The crab's right claw is an ornament that also carries one eye. Positions are (outward, up) from the floor under the crab's middle, with depth forward from the body's face.

It must:
- stand on a 3.6 mm dowel, 3 high, at (25, 61), and take a 2.3 x 8 screw from behind at (27.8, 65.2), which enters it by 6.4;
- hold a self-adhesive moving eye, 15 across, at (11, 67), and stay on its own side of the middle, where the other eye's holder begins;
- keep clear of the front leg, which swings outward and up from (41.5, 61) with fasteners standing up to 16.8 forward;
- stay below a height of 165;
- bear the toy's weight, 1.3 N, when a child lifts it by the tip;
- have no sharp points.

Yearly need: 50,000.

A free shape with an eye socket, made 50,000 times, is a job for moulding, and ABS takes the knocks.

The forearm slopes forward as it rises, so the pincer's back lies 24.9 mm ahead of the body and passes the leg's fasteners by 8. The pincer is 5.6 mm thick. It is hollowed 2.1 from the front and 2.1 from behind, which leaves a 1.4 web inside 1.6 rims and avoids sink marks. The finger tips are rounded and end at about 147 mm.

The root reaches back to the body, with a hole for the dowel and a pilot hole for the screw. The two are 5 mm apart, so the toy's weight, square to the claw at its tip, loads each with about 1.3 x 92 / 5 = 24 N.

The eye sits in a ring 19 across, in a recess 15.5 wide and 1.8 deep that protects its edge. The ring ends 1.5 mm short of the crab's middle.

The model, in build123d:

```python
"""Right claw."""

from math import cos, radians, sin, tan
from build123d import *

DRAFT = 1.0
DEEP_DRAFT = 0.6  # on tall walls
SLIP = 0.1  # the dowel's hole is this much wider than the dowel
EDGE = 0.4  # radius of edges that hands meet
LEAD_IN = 0.3
PILOT = 1.85
PILOT_DEPTH = 7.2
CLAW_FRONT = 30.5
CLAW_T = 5.6
CLAW_RIM = 1.6
CLAW_RECESS = 2.1
WRIST = 95
WRIST_SLOPE = 0.5
FOREARM_SLOPE = 0.68
FOREARM_BLEND = 4  # into the tab
TAB = (25, 61.5)
TAB_R = 5.5
TAB_TOP = 65.5
TAB_FRONT = 9.5
TAB_BACK = 5.3
FOREARM = [(30.5, 65), (46, 83), (46, 87), (34.6, 90.5), (19.5, 64.5)]
BIG_FINGER = [(67.9, 106.5), (71.3, 127), (64.3, 153.55), (61, 127)]  # root, outer belly, point, inner belly
SMALL_FINGER = [(32.8, 111), (37, 128), (48.4, 140.4), (45.9, 124)]
CROTCH = (50.5, 109.2)
PALM_OUTER = [(60, 99.6), (59.7, 96.6)]
PALM_INNER = [(35.6, 101), (35.8, 95.5)]
CUFF = [(47, 82.6), (32.2, 89)]
CUFF_POCKET = [(37.2, 93.4, 0.4), (35, 89.9, 0.4), (46.6, 84.8, 0.4), (54.8, 93.4, 0.3)]
EYE_AT = (11, 67)
EYE_RING = 19
EYE_RING_T = 3.4
EYE_FLOOR = 1.6
MOVING_EYE = 15
ROOT_AT = (25, 61)
ROOT_LEAN = 20
ROOT_L = 12.8
ROOT_W = 6.8
ROOT_CORE = (9, 4.2)  # start and width
DOWEL = (3.6, 3)  # on the shell, at the root's lower end
CLAW_SCREW = (27.8, 65.2)  # driven from behind, through the rear shell


def polar(start, length, angle):
    return start[0] + length * cos(radians(angle)), start[1] + length * sin(radians(angle))


def rounded(corners):
    """A polygon from (x, y, corner radius)."""
    with BuildSketch() as outline:
        with BuildLine():
            Polyline(*[corner[:2] for corner in corners], close=True)
        make_face()
        for x, y, radius in corners:
            if radius:
                fillet(outline.vertices().sort_by_distance((x, y, 0))[0], radius)
    return outline.sketch


def drafted(outline, start, end, angle=DRAFT):
    """The outline, extruded from z = start to z = end and narrowing on the way."""
    prisms = [Solid.extrude(face.moved(Pos(0, 0, start)), (0, 0, end - start)) for face in outline.faces()]
    mouth = Plane((0, 0, start), z_dir=(0, 0, end - start))
    return [prism.draft([wall for wall in prism.faces() if abs(wall.normal_at().Z) < 0.5], mouth, angle) for prism in prisms]


def plan(x0, x1, y0, y1, radius=0):
    return rounded([(x0, y0, radius), (x1, y0, radius), (x1, y1, radius), (x0, y1, radius)])


def tapered(diameter, start, end, draft=DRAFT):
    """A round boss or cored hole from z = start to z = end, narrowing on the way."""
    way = 1 if end > start else -1
    return Solid.make_cone(diameter / 2, diameter / 2 - abs(end - start) * tan(radians(draft)), abs(end - start), Plane((0, 0, start), z_dir=(0, 0, way)))


def cored(diameter, mouth, end):
    """A deep hole that narrows from z = mouth to z = end, with a lead-in at its mouth."""
    lead_in = tapered(diameter + 2 * LEAD_IN, mouth, mouth + (end - mouth) * 0.4 / abs(end - mouth), 45)
    return tapered(diameter, mouth, end, DEEP_DRAFT).fuse(lead_in)


def pilot(mouth, end):
    """The hole for a thread-forming screw."""
    return cored(PILOT + 0.1, mouth, end)


def slab(profile, x0=-100, x1=100):
    """A side profile of (y, z) points, run across from x0 to x1."""
    return Solid.extrude(Face(Wire.make_polygon([(x0, y, z) for y, z in profile])), (x1 - x0, 0, 0))


def claw_back(rise=0.0):
    """The claw's back in side view, from the bottom up, as (y, z)."""
    level = CLAW_FRONT - CLAW_T
    bend = TAB_TOP + 0.5
    return [(40, TAB_BACK + rise), (bend, TAB_BACK + rise), (bend + (level - TAB_BACK) / FOREARM_SLOPE, level + rise), (170, level + rise)]


def root_outline(start, width):
    """An oblong along the claw's root, from start to its upper end."""
    with BuildSketch() as outline:
        with Locations(polar(ROOT_AT, (start + ROOT_L) / 2, 90 - ROOT_LEAN)):
            SlotCenterToCenter(ROOT_L - start, width, rotation=90 - ROOT_LEAN)
    return outline.sketch


def pincer_outline(cuff):
    with BuildSketch() as outline:
        with BuildLine():
            ThreePointArc(*BIG_FINGER[:3])
            ThreePointArc(*BIG_FINGER[2:], CROTCH)
            ThreePointArc(*SMALL_FINGER[:3])
            ThreePointArc(*SMALL_FINGER[2:], CROTCH)
            Polyline(BIG_FINGER[0], *PALM_OUTER, *cuff, *reversed(PALM_INNER), SMALL_FINGER[0])
        make_face()
    return outline.sketch


with BuildSketch() as hand:
    add(pincer_outline(CUFF))
    for corner, radius in ((BIG_FINGER[2], 1.6), (SMALL_FINGER[2], 1.4), (CROTCH, 0.8), *[(p, 1) for p in (BIG_FINGER[0], SMALL_FINGER[0], *PALM_OUTER, *PALM_INNER, *CUFF)]):
        fillet(hand.vertices().sort_by_distance((*corner, 0))[0], radius)
with BuildSketch() as recess:
    add(pincer_outline(CUFF))
    offset(amount=-CLAW_RIM, kind=Kind.INTERSECTION)
    add(plan(0, 100, WRIST + CLAW_RIM, 170), mode=Mode.INTERSECT)
    for point in (BIG_FINGER[2], SMALL_FINGER[2]):
        fillet(recess.vertices().sort_by_distance((*point, 0))[0], 0.8)
with BuildSketch() as forearm:
    add(rounded([(x, y, 0) for x, y in FOREARM] + [(TAB[0] - TAB_R, TAB[1], 0), (TAB[0] + TAB_R, TAB[1], 0)]))
    with Locations(TAB):
        Circle(TAB_R)
with BuildPart() as pincer:
    add(drafted(hand.sketch, CLAW_FRONT / 2, CLAW_FRONT, DEEP_DRAFT))
    fillet(pincer.faces().sort_by(Axis.Z)[-1].edges(), EDGE)
    add(slab(claw_back()[1:] + [(170, CLAW_FRONT + 1), (WRIST + 1 / WRIST_SLOPE, CLAW_FRONT + 1), (TAB_TOP, CLAW_FRONT - WRIST_SLOPE * (WRIST - TAB_TOP))]), mode=Mode.INTERSECT)
    add(drafted(recess.sketch, CLAW_FRONT, CLAW_FRONT - CLAW_RECESS), mode=Mode.SUBTRACT)
    add(drafted(recess.sketch, CLAW_FRONT - CLAW_T, CLAW_FRONT - CLAW_T + CLAW_RECESS), mode=Mode.SUBTRACT)
with BuildPart() as arm:
    add(drafted(forearm.sketch, TAB_BACK, CLAW_FRONT, DEEP_DRAFT))
    with BuildSketch(Plane.YZ):
        Polygon(*claw_back()[:3], (WRIST, TAB_FRONT + FOREARM_SLOPE * (WRIST - TAB_TOP)), (TAB_TOP, TAB_FRONT), (40, TAB_FRONT), align=None)
        fillet(vertices().sort_by_distance((TAB_TOP, TAB_FRONT, 0))[0], FOREARM_BLEND)
    extrude(amount=100, dir=(1, 0, 0), mode=Mode.INTERSECT)
with BuildPart() as root:
    add(drafted(root_outline(0, ROOT_W + 0.2), CLAW_FRONT / 2, 0, DEEP_DRAFT))
    add(slab(claw_back(1) + [(170, 0), (40, 0)]), mode=Mode.INTERSECT)
with BuildPart() as pocket:
    add(drafted(rounded(CUFF_POCKET), CLAW_FRONT, CLAW_FRONT / 2, DEEP_DRAFT))
    add(slab(claw_back(3) + [(170, 0), (40, 0)]), mode=Mode.SUBTRACT)
with BuildPart() as ring:
    with Locations(EYE_AT):
        add(tapered(EYE_RING, TAB_BACK, TAB_BACK + EYE_RING_T))
        add(tapered(MOVING_EYE + 0.5, TAB_BACK + EYE_RING_T, TAB_BACK + EYE_FLOOR), mode=Mode.SUBTRACT)
    fillet(ring.faces().sort_by(Axis.Z)[-1].edges(), 0.6)
with BuildPart() as cores:  # they follow the forearm's slope
    add(drafted(root_outline(*ROOT_CORE), 0, CLAW_FRONT / 2))
    with Locations(ROOT_AT):
        add(tapered(DOWEL[0] + SLIP, 0, CLAW_FRONT / 2))
    add(slab(claw_back(TAB_FRONT - TAB_BACK - 2) + [(170, 0), (40, 0)]), mode=Mode.INTERSECT)
with BuildPart() as claw:
    add([pincer.part, arm.part, root.part, ring.part])
    add([pocket.part, cores.part], mode=Mode.SUBTRACT)
    with Locations(CLAW_SCREW):
        add(pilot(0, PILOT_DEPTH), mode=Mode.SUBTRACT)

result = claw.part
```
